- Top of a spring plunger that kicks a feeder's aluminium tray from below, up to three times a second.
- Datum: z = 0 is the spring's lower seat, z up.
- Spring: 36 mm outside, 5 mm wire, 47 N/mm, 62 mm free. It must be held at 60 mm.
- Guide stem: Ø11.7, ending at z = 36. On its end lie a washer Ø18 × 1.6 and an M6 screw head Ø10 × 6, which keep the cap from coming off.
- A shoulder on the stem at z = 4 ends the cap's way down.
- The tray's underside is at z = 66 when it rests, and must not be touched then. It tilts by 1.25° as it rises.
- Motion: the cap slides down about 9 mm in each kick, and must be free to go 20. Force up to about 500 N.
- No lubrication. 200 a year.

The cap slides on a dry stem and rubs a tilting aluminium tray, so I turn it from acetal rod.

A Ø38 flange, 5 mm thick, covers the spring. Its top is at z = 65, 1 mm under the resting tray. Below it a Ø25.4 body fits inside the spring's 26 mm bore and keeps it central. The body ends at z = 24, which leaves the 20 mm of travel above the shoulder.

The guide is a Ø12 bore 12 mm long. Above it the bore opens to Ø19 for the washer, whose ledge at z = 36 holds the spring at 60 mm. After 20 mm of travel the screw head is still 1.4 mm below the cap's face, so it can't strike the tray.

At 500 N the face, a ring from Ø19 to Ø38 with 850 mm², averages 0.6 MPa, more on the tilted side. The held spring presses the washer on its ledge with 2 × 47 = 94 N.

The model, in build123d:

```python
"""Spring cap."""

from collections import namedtuple
from build123d import *

def up(z):
    return Pos(0, 0, z)


def raised(spots, z):
    return [p * up(z) for p in spots]


Ram = namedtuple("Ram", "bore stroke square length holes screw")  # compact air cylinders
FLIP_RAM = Ram(32, 20, 45, 55, 17, 5)
SPRING_D = 36
SPRING_WIRE = 5
SPRING_LENGTH = 60
SPRING_FLANGE, SPRING_SPIGOT, SPRING_STEM = (SPRING_D + 2, 5), (SPRING_D - 2 * SPRING_WIRE - 0.6, 4), 12
CAP_GUIDE = 12
CAP_BORE = 19
BELOW = (Align.CENTER, Align.CENTER, Align.MAX)


def holes(spots, d, depth, above=0):
    with Locations(*raised(spots, above)):
        Cylinder(d / 2, depth + above, align=BELOW, mode=Mode.SUBTRACT)


def turned(steps, bores=(), edge=0.4, mode=Mode.ADD):
    """A body of revolution about z from rising steps (diameter, from, to), outside and inside, with broken edges."""
    outer = [(d / 2, z) for d, *span in steps for z in span]
    inner = [(d / 2, z) for d, *span in bores or [(0, steps[0][1], steps[-1][2])] for z in span]
    corners, points = [Vector(p) for p in outer + inner[::-1]], []
    for a, b, c in zip(corners[-1:] + corners, corners, corners[1:] + corners[:1]):
        cut = min(edge, (a - b).length / 2.5, (c - b).length / 2.5)
        convex = (b - a).cross(c - b).Z > 0 and b.X > 0 and cut > 0.15
        points += [b + (a - b).normalized() * cut, b + (c - b).normalized() * cut] if convex else [b]
    with BuildSketch(Plane.XZ) as profile:
        Polygon(*points, align=None)
    revolve(profile.sketch, Axis.Z, mode=mode)


STEM_TOP = SPRING_SPIGOT[1] + FLIP_RAM.stroke + CAP_GUIDE

(flange, thick), low = SPRING_FLANGE, STEM_TOP - CAP_GUIDE
top = SPRING_LENGTH + thick
with BuildPart() as part:
    turned([(SPRING_SPIGOT[0], low, SPRING_LENGTH), (flange, SPRING_LENGTH, top)])
    holes([up(top)], SPRING_STEM, top - low)
    holes([up(top)], CAP_BORE, top - STEM_TOP)

result = part.part
```
